This cover closes the underside of a robot arm's base and carries a small circuit board on its inner side. It lies in a round recess, 150.6 mm across and 4 mm deep, whose open side is shut by a flat pedestal. Seen from below, with the recess's centre as datum, four M3 threads lie at 70.5 mm radius, at 20°, 110°, 200° and 290°; their screw heads are 1.65 mm high. A foam ring, 128 to 135.6 mm across, must be squeezed from 1.5 to 1 mm against the cover. The board stands on three pressed-in M3 standoffs of 4.2 mm diameter at (-48, -18), (-28, -18) and (-38, 18) mm. Oil mist may reach the outside, and 1,000 are needed a year.

The cover carries only a light board and the squeeze of a foam ring, so the room under it decides its thickness. In a 4 mm recess, a 1.5 mm sheet and a 1.65 mm screw head leave 0.85 mm to the pedestal; 2 mm sheet would leave 0.35 mm.

It is a flat disc of 5052-H32 aluminium, 150 mm across, which leaves 0.3 mm all round. The alloy needs no coating against oil mist. Laser cutting gives the outline and the four 3.4 mm screw holes without a tool. The three 4.2 mm standoff holes are drilled instead, because a press fit needs a truer bore than a screw's clearance hole does. The disc stays flat where the foam ring bears, inside the circle of screws, so the screws lie outside the seal.

The model, in CadQuery:

```python
"""Base cover."""

import cadquery as cq

CLEARANCE = {2: 2.4, 3: 3.4, 4: 4.5, 5: 5.5, 6: 6.6, 10: 11}
SHEET = 1.5
BASE_COVER_R = 75
BASE_SCREW_R = 70.5
REPEATER_X = -38
REPEATER_SCREWS = ((REPEATER_X - 10, 18), (REPEATER_X + 10, 18), (REPEATER_X, -18))  # seen from below
STANDOFF_D = 4.2

cover = (
    cq.Workplane("XY")
    .circle(BASE_COVER_R)
    .polarArray(BASE_SCREW_R, 20, 360, 4)
    .circle(CLEARANCE[3] / 2)
    .pushPoints([(x, -y) for x, y in REPEATER_SCREWS])
    .circle(STANDOFF_D / 2)
    .extrude(SHEET)
)

result = cover
```
